- Vacuum above this piston draws a climbing robot to the wall through a suction cup's stem.
- Datum: the stem's shoulder, at rest; up is away from the wall. Travel: 5 mm up, 25 mm down.
- Stem: 8 mm above the shoulder, with a circlip at +4 mm and, at +2 mm, a 6 x 1 O-ring that seals in the piston's bore.
- Cylinder: 70 mm bore, roof at -1.5 mm, with a 25 mm dome in its middle. The suction port, 5 mm, opens in the roof at 21.5 mm radius; air from the stem enters the dome. Both must stay joined at every stroke.
- Spring: 20.7 mm inside, foot at -6.5 mm.
- Guide tube: 16 mm, top at -25 mm; its flange lies at -40.5 mm.
- Lip seal: 70 x 62 x 4.
- Up to 80 kPa, damp air. 160 a year.

The piston has to slide without scoring an aluminium bore, so it is turned from acetal, 69.6 mm across. At 80 kPa the air lifts it with 308 N. Where the crown meets the 20 mm hat it is 4 mm thick and sees about 25 MPa at most. Only at the flat described below are 3 mm left, 0.5 mm outside the hat: the crown sees up to about 41 MPa there, still under acetal's yield of some 65 MPa. Further out a 3 mm web is enough.

The hat is hollow, 17 mm inside, and comes down over the guide tube. This saves height, and its inner end meets the tube after 25 mm as the lower stop. Outside, it centres the spring.

The upper stop is a raised seat, 31 mm across and 1 mm high, which meets the roof round the dome. It keeps the crown 1 mm off the port. A flat milled on this seat, 10.5 mm from the axis, lets air pass from dome to port while the seat is home.

The seal snaps over a 0.4 mm step and bears up against a 2 mm land.

The part in build123d (millimetres):

```python
"""Cup piston, at rest. z counts from the wall, so the stem's shoulder lies at z = 69."""

from build123d import *

CUP_TRAVEL = (-5, 25)
CYLINDER_BORE = 70
DOME_BORE = 25
GUIDE_D = 16
GUIDE_TOP = 44
PISTON_Z, PISTON_TOP, PISTON_WEB, PISTON_HUB, HAT_D, PISTON_SEAL = 54.5, 61.5, 3, 4, 20, (62, 4)
STEM_END_D = 8
STEM_SHOULDER = GUIDE_TOP + CUP_TRAVEL[1]
STEM_CLIP_Z = STEM_SHOULDER + PISTON_HUB
SPRING_FOOT = PISTON_TOP + 1
CUT = Mode.SUBTRACT


def block(x, y, z, mode=Mode.ADD):
    """A box between two values on each axis."""
    with Locations(tuple(sum(v) / 2 for v in (x, y, z))):
        Box(*(abs(b - a) for a, b in (x, y, z)), mode=mode)


def outline(points, plane=Plane.XY):
    """A closed outline; a third value rounds that corner."""
    with BuildSketch(plane) as sketch:
        with BuildLine():
            Polyline(*[p[:2] for p in points], close=True)
        make_face()
        for p in points:
            if len(p) > 2 and p[2]:
                fillet(sketch.vertices().sort_by_distance((p[0], p[1], 0))[0], p[2])
    return sketch.sketch


def turned(points, mode=Mode.ADD, axis=Axis.Z):
    """A body of revolution through (diameter, place along the axis); a third value rounds that corner."""
    if axis == Axis.Z:
        revolve(outline([(p[0] / 2, *p[1:]) for p in points], Plane.XZ), axis, mode=mode)
    else:
        revolve(outline([(p[1], p[0] / 2, *p[2:]) for p in points]), axis, mode=mode)


SEAL_Z = PISTON_Z + 1  # the seal snaps over a low step, and the air presses it up against the land
PISTON = [(STEM_END_D + 0.02, STEM_SHOULDER + 0.3), (STEM_END_D + 0.6, STEM_SHOULDER), (GUIDE_D + 1, STEM_SHOULDER), (GUIDE_D + 1, PISTON_TOP - PISTON_WEB),
          (PISTON_SEAL[0] - 4, PISTON_TOP - PISTON_WEB), (PISTON_SEAL[0] - 4, PISTON_Z), (PISTON_SEAL[0], PISTON_Z), (PISTON_SEAL[0] + 0.8, SEAL_Z - 0.4),
          (PISTON_SEAL[0] + 0.8, SEAL_Z - 0.15), (PISTON_SEAL[0], SEAL_Z - 0.15), (PISTON_SEAL[0], SEAL_Z + PISTON_SEAL[1]), (CYLINDER_BORE - 0.4, SEAL_Z + PISTON_SEAL[1]),
          (CYLINDER_BORE - 0.4, PISTON_TOP), (DOME_BORE + 6, PISTON_TOP), (DOME_BORE + 6, SPRING_FOOT), (HAT_D, SPRING_FOOT), (HAT_D, STEM_CLIP_Z - 0.5),
          (HAT_D - 1, STEM_CLIP_Z), (STEM_END_D + 0.02, STEM_CLIP_Z)]

with BuildPart() as piston:  # the cup's own vacuum stands over it, and so draws the hull to the wall
    turned(PISTON)
    block((HAT_D / 2 + 0.5, HAT_D), (-HAT_D, HAT_D), (PISTON_TOP, SPRING_FOOT), CUT)  # a flat, past which the air goes while the seat is on its stop

result = piston.part
```
